Each end of an open toothed belt is tied to the carriage of a linear axis by this part, which also tightens it by 2 mm. Heights count from the axis's base, x from the carriage's middle.

- Belt: 25 mm wide, back at height 56.3, cords at 55.1, from x 75.5 outward; pull 900 N.
- Belt clamp: seats at height 52.2 beside the belt, 37.4 mm wide from x 90; M3 screws at x 94, 103 and 112, y ±15.7.
- Profile: opening 21 mm, underside of its lips at 58.3.
- Carriage: end face at x 109.5, 56 mm wide, heights 61 to 79, with M4 threads at y ±5, height 72. Its pocket is 27 mm wide, up to height 68; the pocket's end wall at x 71 has 4.2 mm holes, 11 mm deep, at y ±6, height 63.
- Slot nuts 10.6 mm wide must still enter the carriage at y ±18.

Stay inside x 120. 100 a year.

The belt pulls 17 mm below the M4 screws, so the part wants to tilt: 900 N × 0.017 m = 15 Nm. Two hardened 4 mm pins, pressed 8 mm into the tongue, slide in the carriage's holes and hold its inner end up. The tongue's top bears on the pocket's roof near the carriage's end, 38 mm away, so the pins share about 400 N.

I mill it from 6061 in one piece. A 5 mm cap takes two countersunk M4 screws and stands 2 mm off the carriage, which is the take-up. A 19 mm tongue passes the profile's opening. Below it, a 1.5 mm sole backs the whole belt and clears the lips by 0.5 mm.

Cheeks 6 mm wide beside the belt take the six M3 threads, so the belt needs no holes and the clamp seats on metal. Notches in the cap let the slot nuts through.

The part in FreeCAD (millimetres):

```python
"""Belt tensioner. Its x counts from the carriage's middle."""

import math

import FreeCAD as App
import Part
from FreeCAD import Vector

CLEAR = {3: 3.4, 4: 4.5, 5: 5.5, 6: 6.6, 8: 9}
FLAT_HEAD = {4: (8.96, 2.5), 6: (13.44, 4)}  # ISO 10642: head, key
DECK_L = 219
DECK_W = 56
DECK_Z, DECK_TOP = 61, 79
DECK_SLOT, DECK_SLOTS = (6.2, 3, 11, 9.2), 36  # for slot 6 M6 nuts
WEB_W = 19
POCKET_Z = 68
POCKET_R = 4.2
CAP_T, TAKE_UP = 5, 2  # what is left at each end to tighten the belt
NOTCH_W, NOTCH_H, NOTCH_R = 12.4, 7, 2.2
TENSION_Y = 5
TENSION_Z = 72
TONGUE_W = WEB_W  # passes the profile's opening
GUIDE_Y = 6
GUIDE_Z = 63
GUIDE_SEAT = 8
GUIDE_PRESS = 3.97
BELT_END = 75.5
BACKING_Z, BACKING_T = 56.3, 1.5  # the tensioner's sole covers the whole belt and runs under the profile's lips
CHANNEL_W, CHEEKS_W, CHEEK_X, CHEEK_Z = 25.4, 37.4, 90, 52.2  # the cheeks beside the belt, on which the clamp seats
CLAMP_SCREW_XS = (94, 103, 112)
CLAMP_SCREW_Y = 15.7
BELT_W = 25
SIDES = (-1, 1)
CAP_X = DECK_L / 2 + TAKE_UP
CLAMP_END = CAP_X + CAP_T
CLAMP_PATTERN = [(x, side * CLAMP_SCREW_Y) for x in CLAMP_SCREW_XS for side in SIDES]


def blind(d, depth, at, down):
    """A flat-bottomed hole from a point, to cut."""
    return Part.makeCylinder(d / 2, depth, at, down)


def mouth(d, size, at, down):
    """The lead-in chamfer of a bore, to cut."""
    return Part.makeCone(d / 2 + size, d / 2, size, at, down)


def countersunk(size, depth, at, down):
    """A clearance hole for an ISO 10642 screw, to cut."""
    return [
        blind(CLEAR[size], depth, at, down),
        mouth(CLEAR[size], (FLAT_HEAD[size][0] - CLEAR[size]) / 2, at, down),
    ]


def span(x0, x1, y0, y1, z0, z1):
    """A box between limits."""
    return Part.makeBox(x1 - x0, y1 - y0, z1 - z0, Vector(x0, y0, z0))


def rounded(box, r):
    """Rounds a box's edges along the travel."""
    return box.makeFillet(r, [e for e in box.Edges if e.BoundBox.XLength > CAP_T / 2])


def cap_plate():
    """A tensioner's cap; its notches let slot nuts pass."""
    opening, lip, _, depth = DECK_SLOT
    plate = rounded(span(CAP_X, CLAMP_END, -DECK_W / 2, DECK_W / 2, DECK_Z, DECK_TOP), 1.5)
    for side in SIDES:
        y = side * DECK_SLOTS / 2
        bottom = DECK_TOP - depth
        slot = span(CAP_X, CLAMP_END, y - opening / 2, y + opening / 2, DECK_TOP - lip, DECK_TOP + lip)
        notch = span(CAP_X, CLAMP_END, y - NOTCH_W / 2, y + NOTCH_W / 2, bottom, bottom + NOTCH_H)
        plate = plate.cut(slot).cut(rounded(notch, NOTCH_R))
    return plate


def clamp_outline():  # of the clamp and of the tensioner's sole
    belt_y, cheek_y = BELT_W / 2, CHEEKS_W / 2
    arc_x, arc_y = CHEEK_X - POCKET_R, belt_y + POCKET_R
    mid = POCKET_R * math.sqrt(0.5)

    def p(x, y):
        return Vector(x, y, CHEEK_Z)

    return Part.Face(Part.Wire([
        Part.makePolygon([p(arc_x, belt_y), p(BELT_END, belt_y), p(BELT_END, -belt_y), p(arc_x, -belt_y)]),
        Part.Arc(p(arc_x, -belt_y), p(arc_x + mid, mid - arc_y), p(CHEEK_X, -arc_y)).toShape(),
        Part.makePolygon([
            p(CHEEK_X, -arc_y),
            p(CHEEK_X, -cheek_y),
            p(CLAMP_END, -cheek_y),
            p(CLAMP_END, cheek_y),
            p(CHEEK_X, cheek_y),
            p(CHEEK_X, arc_y),
        ]),
        Part.Arc(p(CHEEK_X, arc_y), p(arc_x + mid, arc_y - mid), p(arc_x, belt_y)).toShape(),
    ]))


sole_top = BACKING_Z + BACKING_T
tongue = span(BELT_END, CLAMP_END, -TONGUE_W / 2, TONGUE_W / 2, sole_top, POCKET_Z)
sole = clamp_outline().extrude(Vector(0, 0, sole_top - CHEEK_Z))
cap = cap_plate().multiFuse([tongue, sole]).removeSplitter()

# the belt's channel
cap = cap.cut(span(BELT_END, CLAMP_END, -CHANNEL_W / 2, CHANNEL_W / 2, CHEEK_Z, BACKING_Z))

holes = []
for side in SIDES:
    holes += countersunk(4, CAP_T, Vector(CLAMP_END, side * TENSION_Y, TENSION_Z), Vector(-1, 0, 0))
for x, y in CLAMP_PATTERN:
    holes.append(blind(3, sole_top - CHEEK_Z, Vector(x, y, sole_top), Vector(0, 0, -1)))
for side in SIDES:
    holes.append(blind(GUIDE_PRESS, GUIDE_SEAT, Vector(BELT_END, side * GUIDE_Y, GUIDE_Z), Vector(1, 0, 0)))
for hole in holes:
    cap = cap.cut(hole)

result = cap.removeSplitter()
Part.show(result)
```
